Design the seal where a pool cleaner's power lead enters its socket, 5 m under water.

Datum: the top of the plug, with z along the lead. The plug is a rounded triangle, its corners 8 mm and its flats 6 mm from the axis, so it covers two thirds of the socket's bore; beside it the bore runs on 12 mm deeper. The lead is round, 6 mm across. The socket's bore surrounds the seal up to z 8, and is 17.3 mm across at the plug and 17.5 mm at its mouth. A nut screws down over the socket; its inside is 22 mm across, and when tight its end face stands at z 12, with a 9 mm hole for the lead.

The seal must close on both lead and socket, press the plug home, and come apart for repair. Chlorinated water; 30,000 a year.

One EPDM plug with a hole can seal both ways if the nut squeezes it lengthwise, since rubber that is shortened swells sideways. I make it 13.8 mm long for the 12 mm of room, so the tight nut shortens it by 13 % and keeps the electrical plug pressed home.

The hole is 5.4 mm, a tenth smaller than the lead, so it grips before the nut is turned. The outside is 17.6 mm at the foot, 0.3 mm over the bore, and grows to 18.2 mm at z 10. It is therefore tightest at the socket's mouth, where the water arrives.

Above that ring it narrows to 16 mm, which leaves room in the nut for the rubber to swell, but only just: the grommet measures 3.07 cm³, and bore and nut hold 3.08 cm³ round the lead. What an oversize moulding has too much must bulge into the 0.9 cm³ beside the plug, or out through the 1.5 mm gap between the lead and the nut's hole, so the nut will turn stiffly at the end. Check on the first mouldings that it reaches z 12. The mould parts at the widest ring, and the grommet pulls out of both halves.

CAD program (CadQuery, mm):

```python
"""Grommet. Drawn free; the nut squeezes it by 13 % onto the plug."""

import cadquery as cq

BOX_LID_TOP = 175
SOCKET_BORE = 17
NUT_Z = (186, 201)
PLUG_TOP = BOX_LID_TOP + 14
LEAD_D = 6
GROMMET_SQUEEZE = 1.8

room, bore = NUT_Z[1] - PLUG_TOP, 0.9 * LEAD_D / 2
grommet = (
    cq.Workplane("XZ")
    .polyline([
        (bore, 0),
        (SOCKET_BORE / 2 + 0.3, 0),
        (SOCKET_BORE / 2 + 0.6, room - 2),
        (SOCKET_BORE / 2 - 0.5, room + GROMMET_SQUEEZE),
        (bore, room + GROMMET_SQUEEZE),
    ])
    .close()
    .revolve(360, (0, 0, 0), (0, 1, 0))
)

result = grommet
```
